A hydraulic cylinder raises the front tool of a tracked mower by pulling forward on an upright 8 mm rib. The rib needs holding back, on each side of the machine. Coordinates are y forward and z up, from ground level.

The loaded rib's rear face is at y = 62 and runs from z = 232 to 690. The cylinder pulls at z = 540 with up to 26.5 kN. The hull's side takes part of this, and about 15 kN falls to your piece. Behind it stands a second rib, with its front face at y = −145. A square cross tube lies under that rib, top at z = 232, from y = −215 to −115. All three are weldable steel.

Across the machine there is room from x = 312 to 335. Mud and rain reach it. Make 160 a year.

The pull acts high on one rib, and the stiffest thing nearby is the cross tube, low and behind. A straight diagonal between them works in tension, so a flat plate is enough.

I laser-cut it from 10 mm S355 and weld it in. Its front edge meets the loaded rib from z = 500 to 590, which brackets the cylinder's line at 540. Its rear edge runs down the second rib from z = 330 to 232, and a 22 mm foot stands on the tube.

The band between is about 74 mm wide and slopes at about 55°. Its tension is 15 kN / cos 55° = 26 kN, and 26 kN / (74 × 10 mm) = 35 MPa. That leaves a wide margin for shock and for the welds, which fatigue first. The corner below the diagonal carries little, so it is left open.

The model, in CadQuery:

```python
"""Post stay. Ties the lift rib, where the cylinder pulls at it, back to the rear guide tube.
y and z are the machine's. x = 0 is the middle of the plate's thickness, which stands 326 to each side of the machine's middle."""

import cadquery as cq

BEAM_Z = 182
GUIDE = 100
POST_YS = (-153, 62)
POST_KNEE = 590
RIB_T = 8
CHEEK_T = 10

POST_FOOT = BEAM_Z + GUIDE / 2

rear, front = POST_YS[0] + RIB_T, POST_YS[1]
result = (
    cq.Workplane("YZ")
    .polyline([(rear, POST_FOOT), (rear + 22, POST_FOOT), (front, 500), (front, POST_KNEE), (30, POST_KNEE), (rear, 330)])
    .close()
    .extrude(CHEEK_T / 2, both=True)
)
```
